On a drill stand, feed depth is read where a fixed pointer passes a scale on the moving carriage.

- Mounts on the flat side of the fixed bracket with one 2.9 × 9.5 pan-head tapping screw (head 5.5 mm across).
- The screw may enter the bracket by 7 mm at most, as a spring lies behind.
- The scale's zero is 90 mm straight below the screw.
- The scale's face stands 2.2 mm further out than the bracket's side and slides past over 60 mm. The pointer must not rub on it.
- Marks are 0.7 mm wide and 2 mm apart; the tip must pick out one.
- No load beyond a careless touch.
- 50,000 a year, fitted by hand.

A thin finger with a hub is a simple moulding, so the pointer is ABS.

The hub is 11 mm across and 5 mm high. Its 6.6 mm well leaves 3 mm under the screw's head, so a 9.5 mm screw enters the bracket by 6.5 mm and stays inside the 7 mm allowed.

The finger is 2.3 mm thick and flush with the hub's outer face. Its underside is then 2.7 mm from the bracket, 0.5 mm clear of the scale. It reaches 90 mm from the screw to the zero mark. It narrows from 7 mm at the hub to 5 mm, then over the last 6 mm to a tip 0.8 mm wide. The marks lie across the finger, so it is the tip's end that picks one out.

With a single screw the pointer can be knocked round. It is then turned back by hand until the tip meets zero with the carriage at the top.

CAD program (FreeCAD, mm):

```python
"""Pointer. Its screw is on z and its finger along -y; z = 0 lies on the bracket."""

import math

import FreeCAD as App
import Part
from FreeCAD import Vector

PLASTIC_DRAFT = 1
CARRIAGE_H = 100
ARM_H = 20
SCREW_HOLE = 3.3
SCREW_WELL = 6.6
POINTER_Z, POINTER_D, POINTER_H, POINTER_SEAT, POINTER_T = 10, 11, 5, 3, 2.3  # its screw's point lies above the spring's coils


def round_body(d, length, draft):
    """A boss, core pin or bore that starts d across and runs along z."""
    return Part.makeCone(d / 2, d / 2 - length * math.tan(math.radians(draft)), length)


length = CARRIAGE_H - ARM_H + POINTER_Z

# Drawn upside down, with the top on z = 0, so that the draft narrows along +z
points = [(-3.5, 0), (-2.5, 6 - length), (-0.4, -length), (0.4, -length), (2.5, 6 - length), (3.5, 0)]
outline = Part.Face(Part.makePolygon([Vector(x, y, 0) for x, y in points + points[:1]]))
narrowed = outline.makeOffset2D(-POINTER_T * math.tan(math.radians(PLASTIC_DRAFT)))
narrowed.translate(Vector(0, 0, POINTER_T))
finger = Part.makeLoft([outline.OuterWire, narrowed.Faces[0].OuterWire], True, True)
pointer = (
    finger
    .fuse(round_body(POINTER_D, POINTER_H, PLASTIC_DRAFT))
    .cut(round_body(SCREW_WELL, POINTER_H - POINTER_SEAT, PLASTIC_DRAFT))
    .cut(round_body(SCREW_HOLE, POINTER_H, PLASTIC_DRAFT))
    .removeSplitter()
)

# Turned over onto the bracket
result = pointer.rotated(Vector(0, 0, 0), Vector(0, 1, 0), 180).translated(Vector(0, 0, POINTER_H))
Part.show(result)
```
